Behind each battery of a drone, six 7 mm power leads end in lugs on two live 48 V bars, and they need a lid that keeps fingers, tools and water drops off. The bars' face is the datum, in a box 100 mm wide that reaches from z -44 to 21 and has pilots for 2.9 mm screws at (±41, -35) and (0, -2). Lug barrels stand 8 mm off that face. Two leads leave by each side, at z -2 and -23 towards +x and at z -2 and -12.5 towards -x, and one leaves downward at each of x ±22; a loose data contact at x 0, above z 8, must be kept in its seat. A battery comes down to z 21.5, and a wall stands 21 mm in front. The service buys enough for 10,000 boxes a year.

The lug barrels set the depth. The cover stands 11.5 mm off the bars with a 2.5 mm front, so 9 mm is left inside and 1 mm over the barrels; about 9.5 mm remains to the wall in front. At 99.2 mm wide it stays just inside the box's outline, and its top at z 20.6 clears the battery.

Openings follow the leads. Each side has two notches 8 mm wide and 8 mm deep, one centred on each lead, and two ways 9 mm wide lead out at the bottom. One opening for both leads of a side would be simpler, but beside the 7 mm leads it would leave a gap of up to 14 by 8 mm, and a screwdriver could reach the live bars through it. So the wall stands between the notches. They are open towards the box, and the cover slips on over the fitted leads. A rib 2 mm thick in the middle backs the data contact, which then needs no screw.

Round the three screws the moulding runs down to the box as hollow posts. The heads sink in and bear on 2.5 mm of plastic, so short screws do. It is injection-moulded in flame-retardant glass-filled nylon, since it touches live parts.

The part in CadQuery (millimetres):

```python
"""Socket cover."""

import cadquery as cq

LUG_BARREL = 8
SOCKET_W = 100
SOCKET_Z = (-44, 21)
SOCKET_COVER_SCREWS = [(-41, -35), (41, -35), (0, -2)]
BAR_X = 22
BAR_STUDS, SOCKET_COVER_DEPTH = [(0, -2 - 10.5 * k) for k in range(4)], 11.5
BOTH = (1, -1)


def rounded_block(inset, r, depth):
    """A drafted block, inset from the outline of the socket, that narrows from y = 0 to -depth."""
    z0, z1 = SOCKET_Z
    outline = cq.Sketch().rect(SOCKET_W - 2 * inset, z1 - z0 - 2 * inset).vertices().fillet(r)
    return cq.Workplane("XZ", origin=(0, 0, (z0 + z1) / 2)).placeSketch(outline).extrude(depth, taper=1)


SIDE_LEADS = [(side * SOCKET_W / 2, BAR_STUDS[k][1]) for side, k in ((1, 0), (1, 2), (-1, 0), (-1, 1))]


def socket_cover_room():
    (z0, z1), floor = SOCKET_Z, 2.5 - SOCKET_COVER_DEPTH
    # a notch for each lead at the sides, too narrow for a tool beside it
    notches = cq.Workplane("XZ").pushPoints(SIDE_LEADS).rect(16, 8).extrude(LUG_BARREL, taper=1)
    # ways for the leads that leave downward
    ways = (
        cq.Workplane("XZ")
        .pushPoints([(side * BAR_X, z0) for side in BOTH])
        .rect(LUG_BARREL + 1, 12)
        .extrude(LUG_BARREL + 0.4, taper=1)
    )
    # posts and rib rise from the floor to y = 0
    base = cq.Workplane("XZ", origin=(0, floor, 0))
    posts = base.pushPoints(SOCKET_COVER_SCREWS).circle(9.4 / 2).extrude(floor, taper=1)
    rib = base.pushPoints([(0, z1 / 2)]).rect(2, z1).extrude(floor, taper=1)  # holds the data contact
    return rounded_block(2.9, 2, -floor).union(notches).union(ways).cut(posts).cut(rib)


screw_heads = (
    cq.Workplane("XZ", origin=(0, -SOCKET_COVER_DEPTH, 0))
    .pushPoints(SOCKET_COVER_SCREWS)
    .circle(6.4 / 2)
    .extrude(2.5 - SOCKET_COVER_DEPTH, taper=1)
)
screw_holes = cq.Workplane("XZ").pushPoints(SOCKET_COVER_SCREWS).circle(3.2 / 2).extrude(2.5)

result = (
    rounded_block(0.4, 4.6, SOCKET_COVER_DEPTH)
    .cut(socket_cover_room())
    .cut(screw_heads)
    .cut(screw_holes)
)
```
